- Job: holds the two bearings of a robot's drive wheel on the side of its suspension arm.
- Datum: the arm's outer face, a 4 mm steel wall with a 58 mm hole. Four M8 screws on a 70 mm circle find their threads behind it.
- Bearings 25 × 52 × 15 start 1 and 41 mm out from the face. The inner rings are already pressed on the shaft; the outer rings must slide in and be held both ways.
- A shaft seal 40 × 52 × 7 starts 59 mm out.
- The flange of the turning wheel hub begins 68 mm out; the rim leaves 195 mm of diameter.
- Loads: 764 N up at 60 mm out, and 96 N m from side force on the tyre.
- Puddles and road salt. 400 a year.

Bearings and seal share an outside diameter of 52 mm, so one straight bore of 52.02 mm serves all three. The outer rings slide in against a shoulder 1 mm from the arm's face, and a circlip behind the outer bearing holds them. The seal goes in last.

Everything is round, so I turn it from 6061 bar, 90 mm in diameter. A 57.95 mm pilot, 4 mm long, centres it in the arm. The body ends 67 mm out, 1 mm short of the hub. There is no room for screw heads on the end, so they sink into counterbores 14 mm wide and 10 deep.

That costs wall: 2 mm to the seal's seat, and only 0.5 mm where a counterbore passes the circlip groove, for about a millimetre of depth. The groove's loaded flank still has metal between the screws. Anodising keeps the salt off.

The part in OpenSCAD (millimetres):

```openscad
// Bearing housing. z runs outward along the wheel's axis from the robot's middle; the arm's outer face lies at z = 240.

$fn = 192;

eps = 0.01;

ARM = 80;
ARM_IN = 160;
ARM_OUT = ARM_IN + ARM;
REDUCER_PCD = 70;
HOUSING_PILOT = 58;
HOUSING_D = 90;
HOUSING_END = 307;
HOUSING_COUNTERBORE = 10;
WHEEL_BEARINGS = [241, 281];
CLEAR_M8 = 9;

WHEEL_BEARING_SEAT = 52.02;  // 6205, H7: the outer rings slide in, and lie between shoulder and circlip
WHEEL_CLIP_GROOVE = [55, WHEEL_BEARINGS[1] + 15, WHEEL_BEARINGS[1] + 17.15];  // DIN 472: diameter, from z, to z

// Places children on a pitch circle about z.
module circle_of(radius, count, z = 0, first = 45) {
    for (k = [0 : count - 1])
        rotate([0, 0, first + 360 * k / count])
            translate([radius, 0, z])
                children();
}

// A hole from z = 0 down, open at the top.
module drilled(d, depth) {
    translate([0, 0, -depth])
        cylinder(d = d, h = depth + eps);
}

module bearing_housing_section() {
    pilot = (HOUSING_PILOT - 0.05) / 2;
    start = ARM_OUT - 4;
    outer = HOUSING_D / 2;
    seat = WHEEL_BEARING_SEAT / 2;
    shoulder = 46 / 2;

    polygon([
        [shoulder, start],
        [pilot - 0.5, start],
        [pilot, start + 0.5],
        [pilot, ARM_OUT],
        [outer - 0.5, ARM_OUT],
        [outer, ARM_OUT + 0.5],
        [outer, HOUSING_END - 1],
        [outer - 1, HOUSING_END],
        [seat + 0.8, HOUSING_END],
        [seat, HOUSING_END - 0.8],
        [seat, WHEEL_BEARINGS[0]],
        [shoulder, WHEEL_BEARINGS[0]]
    ]);
}

difference() {
    rotate_extrude()
        bearing_housing_section();

    translate([0, 0, WHEEL_CLIP_GROOVE[1]])
        cylinder(d = WHEEL_CLIP_GROOVE[0], h = WHEEL_CLIP_GROOVE[2] - WHEEL_CLIP_GROOVE[1]);

    circle_of(REDUCER_PCD / 2, 4, HOUSING_END) {
        drilled(CLEAR_M8, HOUSING_END - ARM_OUT + eps);
        drilled(14, HOUSING_COUNTERBORE);
    }
}
```
